- Cushions both forearms of a patient on a walking trainer, for sessions of half an hour or so.
- Glued on a U-shaped board, open to the rear: 548 long, 598 wide, arms 98 wide, front 138 deep. Its corners have radii of 169 outside, 131 inside and 29 at the ends.
- A 1 mm stretch cover is drawn tightly over it and glued under the board.
- A stop button's pod, 42 in diameter, stands through it on the centreline, 49 behind the front edge. The underside of the pod's rim, 50 across, lies 28 above the board and rests on the cover.
- Load: up to 800 N on one forearm, about 250 x 70.
- 10 a year.

800 N on 250 x 70 mm is 46 kPa, which would press a soft cushion flat, so the slab is firm foam. At ten a year it is routed to shape, and no mould is needed.

The outline follows the board, so the cover lies smoothly over both edges. The thickness is 27 mm: with the 1 mm cover it comes up to the rim of the stop button's pod, without a gap.

The upper edge is rounded to 12 mm all round. This takes the hard edge away from wrist and elbow, lets the cover stretch without a crease, and still leaves 74 mm of flat on each arm for a 70 mm forearm.

The hole for the pod is 42.4, and the pod's rim hides its edge.

The part in CadQuery (millimetres):

```python
"""Pad foam. +x is forward; the origin lies on the board's upper face, on the centreline, 249 behind the foam's front edge."""

import cadquery as cq

PAD_T = 46
PAD_REAR, PAD_FRONT, PAD_HALF = -300, 250, 300
PAD_ARM, PAD_BOW = 100, 140  # widths of the arms and of the front
PAD_CORNER_R, PAD_INNER_R, PAD_END_R, PAD_EDGE_R = 170, 130, 30, 12
VINYL_T, BOARD_T = 1, 18
FOAM_T = PAD_T - VINYL_T - BOARD_T
POD_X = 200
POD_D = 42
POD_HOLE = POD_D + 0.4


def horseshoe(rear, front, half, bow, arm, corner_r, inner_r, end_r, z0, z1):
    """A U that opens to the rear."""
    points = [(rear, -half), (front, -half), (front, half), (rear, half), (rear, half - arm),
              (front - bow, half - arm), (front - bow, arm - half), (rear, arm - half)]
    body = cq.Workplane("XY", origin=(0, 0, z0)).polyline(points).close().extrude(z1 - z0)
    for x, r in ((front, corner_r), (front - bow, inner_r), (rear, end_r)):
        body = body.edges("|Z").filter(lambda e: abs(e.Center().x - x) < 1e-4).fillet(r)
    return body


def cushion(inset, z0, z1):
    block = horseshoe(PAD_REAR + inset, PAD_FRONT - inset, PAD_HALF - inset, PAD_BOW - 2 * inset, PAD_ARM - 2 * inset,
                      PAD_CORNER_R - inset, PAD_INNER_R + inset, PAD_END_R - inset, z0, z1)
    return block.faces(">Z").edges().fillet(PAD_EDGE_R + VINYL_T - inset)


foam = (
    cushion(VINYL_T, 0, FOAM_T)
    .faces("<Z").workplane(origin=(POD_X, 0, 0))
    .hole(POD_HOLE)
)

result = foam
```
